- Joins the hip drive of an exoskeleton to the thigh and sets the thigh's length. One piece must serve left and right.
- Datum: hip axis; x forward, y up.
- Outer face: hip hub, 86 mm wide, with a 40 mm pilot 3 mm long; eight M4 screws on R38, first at 22.5°, passing through from the inner face.
- Inner face: the thigh's 5 mm plate, with 5.5 mm holes at x = ±45, every 12.5 mm from y = −45 to −120, for M5×12 screws. The thigh drops by 12.5 or 25 mm.
- Sides: two rails, 116 mm apart, their tops at y = −55 or lower.
- An M6×20 screw holds a steel stop at (−61.2, −27.3), reaching 7.5 mm in; the stop takes 1.8 kN.
- Load: 120 N m about the axis; 1,200 N upward, 98 mm inside the inner face.
- Yearly need: four.

Stance bends this plate flat-wise: 1,200 N × 102 mm to its mid-plane is 122 N m. At the first row of threads, 105.8 mm of width remains. With 8 mm of 7075-T6 that gives 122 N m / 1,129 mm³ = 108 MPa. 

The tongue is 115.8 mm wide, so it slides between the rails with 0.1 mm on each side. Six M5 threads, 25 mm apart in two columns, match every second hole of the thigh's plate, so all three lengths use all six screws.

The head is a disc of R76, which leaves 6 mm of metal outside the stop's thread and clears the rails' tops by almost 4 mm. A 56 × 44 mm window saves about 50 g. Beside it, up to 122 N m / 638 mm³ = 191 MPa: to be fatigue-tested.

Every hole goes straight through, so the plate can be turned over for the other leg. It is routed from plate and tapped.

The model, in FreeCAD:

```python
"""Hip plate. Slides between the rails to set the thigh's length."""

import math
import FreeCAD as App
import Part
from FreeCAD import Vector

CLEAR = {3: 3.4, 4: 4.5, 5: 5.5, 6: 6.6, 8: 9}
OUTPUT_CIRCLE, OUTPUT_ANGLES = 38, [22.5 + 45 * k for k in range(8)]
RAIL_X = 62
RAIL_T = 8
HIP_PLATE_R, HIP_PLATE_T, HIP_PLATE_END, HIP_PILOT_R = 76, 8, -132, 20
LENGTH_X = 45
LENGTH_SCREWS = (-70, -95, -120)
HIP_STOP = 246
HIP_STOP_R = 67
CORNER_R = 5


def polar(radius, angles, centre=(0, 0)):
    """Places on a circle; angles run from +y toward +x."""
    return [(centre[0] + radius * math.sin(math.radians(a)), centre[1] + radius * math.cos(math.radians(a))) for a in angles]


def both(places):
    return [(way * x, y) for x, y in places for way in (-1, 1)]


def holes(places, d, depth):
    return [Part.makeCylinder(d / 2, depth, Vector(x, y, 0)) for x, y in places]


half = RAIL_X - RAIL_T / 2 - 0.1

# Fillet between the round head and the straight side
neck = Vector(half + CORNER_R, -math.sqrt((HIP_PLATE_R + CORNER_R) ** 2 - (half + CORNER_R) ** 2), 0)
neck_side = Vector(half, neck.y, 0)
neck_head = neck * (HIP_PLATE_R / (HIP_PLATE_R + CORNER_R))
neck_mid = neck + ((neck_side - neck) + (neck_head - neck)).normalize() * CORNER_R


def side(way):
    """Bottom corner, straight side and neck fillet; way is 1 for +x, -1 for -x."""
    def at(p):
        return Vector(way * p.x, p.y, 0)

    inset = CORNER_R * (1 - math.sqrt(0.5))
    start = Vector(half - CORNER_R, HIP_PLATE_END, 0)
    middle = Vector(half - inset, HIP_PLATE_END + inset, 0)
    end = Vector(half, HIP_PLATE_END + CORNER_R, 0)
    return [
        Part.Arc(at(start), at(middle), at(end)).toShape(),
        Part.LineSegment(at(end), at(neck_side)).toShape(),
        Part.Arc(at(neck_side), at(neck_mid), at(neck_head)).toShape(),
    ]


head = Part.Arc(neck_head, Vector(0, HIP_PLATE_R, 0), Vector(-neck_head.x, neck_head.y, 0)).toShape()
bottom = Part.LineSegment(
    Vector(-half + CORNER_R, HIP_PLATE_END, 0), Vector(half - CORNER_R, HIP_PLATE_END, 0)
).toShape()
plan = Part.Wire(side(1) + [head] + side(-1)[::-1] + [bottom])
plate = Part.Face(plan).extrude(Vector(0, 0, HIP_PLATE_T))

window = Part.makeBox(56, 44, HIP_PLATE_T, Vector(-28, -95 - 22, 0))
window = window.makeFillet(10, [e for e in window.Edges if e.BoundBox.ZLength > HIP_PLATE_T / 2])

cuts = [window]
cuts += holes([(0, 0)], 2 * HIP_PILOT_R, HIP_PLATE_T)
cuts += holes(polar(OUTPUT_CIRCLE, OUTPUT_ANGLES), CLEAR[4], HIP_PLATE_T)
cuts += holes(polar(HIP_STOP_R, [HIP_STOP]), 6, HIP_PLATE_T)
cuts += holes(both([(LENGTH_X, y) for y in LENGTH_SCREWS]), 5, HIP_PLATE_T)

result = plate.cut(cuts).removeSplitter()
Part.show(result)
```
